An arm carries the port hull of a twin-hull boat from its central frame. Two of these work side by side, 150 mm apart along the boat, so we need 100 a year.

The origin is the centre of the upper joint, on the frame rail's upright face. That face is flat from 18 mm below the origin to 16 mm above. The lower joint is on an upright plate, parallel to the rail and 133 mm outboard. Its centre lies 62 mm lower and 244 mm further forward, and the plate's top edge is 24 mm above that centre. Rail and plate are aluminium, and the joints are permanent.

Worst case, a wave lifts the whole loaded boat by this hull: 343 N upwards, 245 mm outboard of the upper joint. Let one arm bear it alone. Spray is constant, and water must not stay inside.

343 N at 245 mm makes 84 N m. A flat tube of 6063-T6, 50 × 25 mm with a 2 mm wall and 10 mm corners, has a section modulus of about 1,960 mm³. Taken all as bending, that is 43 MPa, against some 65 MPa beside a weld.

The tube lies flat so that both joints fit. Cut upright, its end is 27.6 mm high and stays on the rail's 34 mm flat and below the plate's top edge. The sweep stretches each joint to about 104 mm, which gives a long weld.

It is sawn from stock, 285 mm along its axis. Seen from ahead it droops by 25°, and seen from above it sweeps forward by 61°, so each end has a compound mitre, and the two cuts are parallel. One 6 mm hole in the underside sits beside the low end. It lets hot air out during welding and drains the tube afterwards.

CAD program (build123d, mm):

```python
"""Port front arm."""

import math
from build123d import *

HULL_X = 360
WEEP_D = 6
PAD_X = 104
INSERT_FLANGE = 2
TUBE_WALL, VENT_D, WELD_LAND = 2, 4, 4
RAIL = (30, 40, 3)
CRADLE_X = 100
CRADLE_Y = (-120, 335)
CRADLE_FRONT = CRADLE_Y[0] - RAIL[0] / 2
THICK_PLATE = 6
FOOT_X = HULL_X - PAD_X - INSERT_FLANGE - THICK_PLATE
ARM_ROOT_X = CRADLE_X + RAIL[0] / 2
ARM_DROOP = 25
FRONT_ARM = (50, 25, 10)
FRONT_SWEEP = -59
REAR_ARM = (120, 25, 10)
REAR_SWEEP = 10
BOOM = (30, 30, 3)
BOOM_TIP_Y = -466


def tube_vent(section, length, end):
    """Place and diameter of the vent in a tube's underside. A drooping arm has it beside the weld at its low end, where it drains the bore"""
    mitre, bevel = (math.radians(angle) for angle in end)
    if not bevel:
        return length / 2, VENT_D
    return length - math.tan(bevel) * section[1] / 2 - (WELD_LAND + WEEP_D / 2) / math.cos(mitre), WEEP_D


def sawn_tube(section, length, start=(0, 0), end=(0, 0)):
    """A tube along x from 0, its ends cut by mitre and bevel, with a vent in its underside."""
    (width, height, radius), (vent_x, vent_d) = section, tube_vent(section, length, end)
    with BuildPart() as tube:
        with BuildSketch(Plane.YZ.offset(-2 * width)):
            RectangleRounded(width, height, radius)
            RectangleRounded(width - 2 * TUBE_WALL, height - 2 * TUBE_WALL, radius - TUBE_WALL, mode=Mode.SUBTRACT)
        extrude(amount=length + 4 * width)
        for x, cut, keep in ((0, start, Keep.TOP), (length, end, Keep.BOTTOM)):
            split(bisect_by=Plane(origin=(x, 0, 0), z_dir=(1, *(-math.tan(math.radians(a)) for a in cut))), keep=keep)
        with Locations((vent_x, 0, -height / 2)):
            Hole(vent_d / 2, TUBE_WALL + 1)
    return tube.part


def arm_tube(section, sweep_angle):
    """An arm that droops from the cradle to a foot and sweeps forward or aft, cut upright at both ends."""
    droop, swept = math.radians(ARM_DROOP), math.radians(sweep_angle)
    cut = (sweep_angle, -math.degrees(math.atan(math.tan(droop) / math.cos(swept))))
    return section, (FOOT_X - ARM_ROOT_X) / (math.cos(droop) * math.cos(swept)), cut, cut


TUBES = {
    "cradle_rail": (RAIL, CRADLE_Y[1] - CRADLE_Y[0], (45, 0), (-45, 0)),
    "cradle_end": (RAIL, 2 * CRADLE_X, (45, 0), (-45, 0)),
    "port_front_arm": arm_tube(FRONT_ARM, FRONT_SWEEP),
    "starboard_front_arm": arm_tube(FRONT_ARM, -FRONT_SWEEP),
    "port_rear_arm": arm_tube(REAR_ARM, REAR_SWEEP),
    "starboard_rear_arm": arm_tube(REAR_ARM, -REAR_SWEEP),
    "boom": (BOOM, CRADLE_FRONT - BOOM_TIP_Y, (0, 0), (0, 0)),
}

result = sawn_tube(*TUBES['port_front_arm'])
```
